On a robot's forearm a thin aluminium lid covers the motor plugs and has to keep out splashed drinks and wash-down water. The lid is 70 × 52 mm with 6 mm corners, held 1 mm above a milled seat by four M3 screws at (±29.5, ±21.5) from its centre; the plugs are reached through a window of 56 × 37 mm with 6.5 mm corners about the same centre. A seal is needed for this joint, 400 a year, that survives being opened whenever a wrist motor is changed.

Only four small screws press the lid down, with 59 mm between them along its length. The seal must therefore yield easily and still fill the middle of each side. Closed-cell foam of 1.5 mm does this, squeezed by a third to the 1 mm gap.

It follows the lid's outline, so its edge shows if it has slipped, and it leaves the whole window free for the plugs. The frame is 7 mm wide at the ends and 7.5 mm along the sides. The screws sit in the corners, where the frame is widest. Their 3.4 mm holes keep 2.7 mm of foam toward the outside and over 4 mm toward the window.

The piece is cut from sheet on a steel-rule die. It is symmetrical both ways and fits in any position.

CAD program (CadQuery, mm):

```python
"""Plug gasket, drawn in its place on the forearm: the lid's centre is at x = -114, y = 0, and the milled seat at z = 39."""

import cadquery as cq

FOAM = 1.5  # closed-cell foam under the plates, free
CLEAR = {3: 3.4}

PLUG_LID, PLUG_WINDOW, PLUG_SEAT = (70, 52, 6), (56, 37, 6.5), 39  # over the plugs of both wrist motors
PLUG_LID_BOLTS = (59, 43)


def plate(length, width, radius):
    return (
        cq.Workplane("XY", origin=(-114, 0, PLUG_SEAT))
        .rect(length, width)
        .extrude(FOAM)
        .edges("|Z")
        .fillet(radius)
    )


holes = (
    cq.Workplane("XY", origin=(-114, 0, PLUG_SEAT))
    .rarray(*PLUG_LID_BOLTS, 2, 2)
    .circle(CLEAR[3] / 2)
    .extrude(FOAM)
)

result = plate(*PLUG_LID).cut(plate(*PLUG_WINDOW)).cut(holes)
```
